Job: the last wiper on a robot scrubber. It holds back the water so that suction can lift it, and leaves the floor dry at up to 1 m/s.

It lies against the rear face of a curved rib, radius 654 mm, which spans 27 degrees to each side of the middle. Heights count from the floor. The rib runs from 15 to 35 mm, and a wider flange sits on it at 35 mm. A thin metal strap backs your part over the rib's height. Six M4 screws pass through rib, part and strap at 25 mm height, at 5, 15 and 25 degrees either side of the middle.

The carrier's own wheels let the lower edge fold by about 1.8 mm. The floor is wet with detergent, with some grit. Cleaners replace this part by hand. Quantity: 300 a year, plus spares.

The edge must bend, follow the floor and be cheap to replace, so I cut it from 3 mm natural rubber strip. No mould is needed. The soft strip bends to the rib's curve as it is screwed on, and the strap keeps it from pulling straight between screws.

It runs the full 54 degrees of the rib, about 617 mm along its curve. It is 34.5 mm high, from the floor to 0.5 mm under the flange, so the flange never pushes it down. The rib and strap clamp everything above 15 mm, which leaves a free lip 15 mm high to fold backwards.

The lower edge is plain. Water must be stopped here, so there are no notches. Six 4.5 mm holes take the M4 screws. They lie about 114 mm apart, and the strap spreads their clamping between them. The last hole is 2 degrees, or 23 mm, from each end, enough rubber to resist tearing out.

The part in OpenSCAD (millimetres):

```openscad
// Rear blade.

$fn = 96;

SQUEEGEE_Y = -114;
SQUEEGEE_R = 640;
SQUEEGEE_Z = [15, 35, 45];
RIB_W = 28;
BLADE_T = 3;
BLADE_ARC = 27;
BLADE_BOLT_Z = 25;
BLADE_BOLTS = [-25, -15, -5, 5, 15, 25];
ARC_STEP = 0.5;  // degrees per facet of the curve

BOW = [0, SQUEEGEE_Y - SQUEEGEE_R];

function on_bow(angle, out = 0) =
    BOW + (SQUEEGEE_R + out) * [sin(angle), cos(angle)];

module bow_place(angle, out) {
    p = on_bow(angle, out);
    translate([p[0], p[1], BLADE_BOLT_Z])
        rotate([0, 0, -angle])
            rotate([90, 0, 0])
                children();
}

// A strip along the squeegee's curve.
module bow(inner, outer, arc) {
    polygon(concat(
        [for (a = [-arc : ARC_STEP : arc]) on_bow(a, outer)],
        [for (a = [-arc : ARC_STEP : arc]) on_bow(-a, inner)]
    ));
}

module blade(out, t, foot) {
    difference() {
        translate([0, 0, foot])
            linear_extrude(height = SQUEEGEE_Z[1] - 0.5 - foot)
                bow(out, out + t, BLADE_ARC);
        for (angle = BLADE_BOLTS)
            bow_place(angle, out)
                cylinder(d = 4.5, h = 20, center = true);
    }
}

blade(RIB_W / 2, BLADE_T, 0);
```
